Three planet gears drive the output shaft of a gear motor through this carrier. The datum is the rear face of the shaft's collar, with z toward the planets.

- Shaft seat: from z = 0 to 5.2, a hardened straight knurl, 9.3 mm over its tips on a 9.02 mm blank. It must be able to cut into the carrier.
- Planets: 7 mm wide, from z = 5.35, each on a hardened pin of 4 mm (0 / −0.002) and 11.8 long, at radius 8.7 and 120° apart. The pins have no support at their far ends.
- Room: it turns inside ring gear teeth whose tips lie on a 27 mm circle. Fixed parts begin at z = −0.6.
- Load: 15 N m at stall, in either direction, without a pin working loose.
- Greased, indoors; 50,000 needed a year.

At stall each pin is pushed by 15 / (3 × 0.0087) = 575 N, 3.65 mm beyond the plate, and only its hole resists the tilt. So the plate takes nearly all the length there is, 5.2 mm.

The material must satisfy two opposite needs: strong enough for tight pins, and soft enough for the knurl to cut. 42CrMo4 bar, bought tempered to 30 HRC, does both and needs no treatment after turning.

The pin holes are reamed to 3.988 mm, which makes the pins 0.006 to 0.016 tight. They have to be gauged, since an ordinary reamer's scatter would leave some loose. The bore is 9.0 mm, chamfered where the knurl enters.

At 26 mm across, the plate clears the ring's teeth by 0.5 mm a side. It leaves 2.3 mm of metal outside each pin, about the same as the 2.2 mm between pin and bore.

The part in OpenSCAD (millimetres):

```openscad
// Output carrier. It stands on its planet side, with +z toward the shaft's collar: z = 0 here lies 5.2 mm from the collar's rear face.

$fn = 96;

EDGE = 0.3;  // edge break and lead-in
MODULE = 0.6;
PLANET_TEETH = 17;
RING_TEETH = 46;
PLANETS = 3;
PIN_CIRCLE_R = MODULE * (RING_TEETH - PLANET_TEETH) / 2;
PIN_D = 4;
OUTPUT_PIN_HOLE = PIN_D - 0.012;  // 0.006 to 0.016 tight: the mouth stays shut at the rated torque of 4.9 N m, and the plate elastic
CARRIER_D = 26;
OUTPUT_CARRIER_T = 5.2;
KNURL_D = 9;
eps = 0.01;

// A through hole's cutter, with its chamfered mouth at z = 0.
module bore(d, thickness) {
    rotate_extrude()
        polygon([
            [0, -eps],
            [d / 2 + EDGE + eps, -eps],
            [d / 2, EDGE],
            [d / 2, thickness + eps],
            [0, thickness + eps]
        ]);
}

module carrier_plate(thickness, pin_hole) {
    difference() {
        cylinder(d = CARRIER_D, h = thickness);
        for (i = [0 : PLANETS - 1])
            rotate([0, 0, i * 360 / PLANETS])
                translate([PIN_CIRCLE_R, 0, 0])
                    bore(pin_hole, thickness);
    }
}

difference() {
    carrier_plate(OUTPUT_CARRIER_T, OUTPUT_PIN_HOLE);
    translate([0, 0, OUTPUT_CARRIER_T])
        mirror([0, 0, 1])
            bore(KNURL_D, OUTPUT_CARRIER_T);
}
```
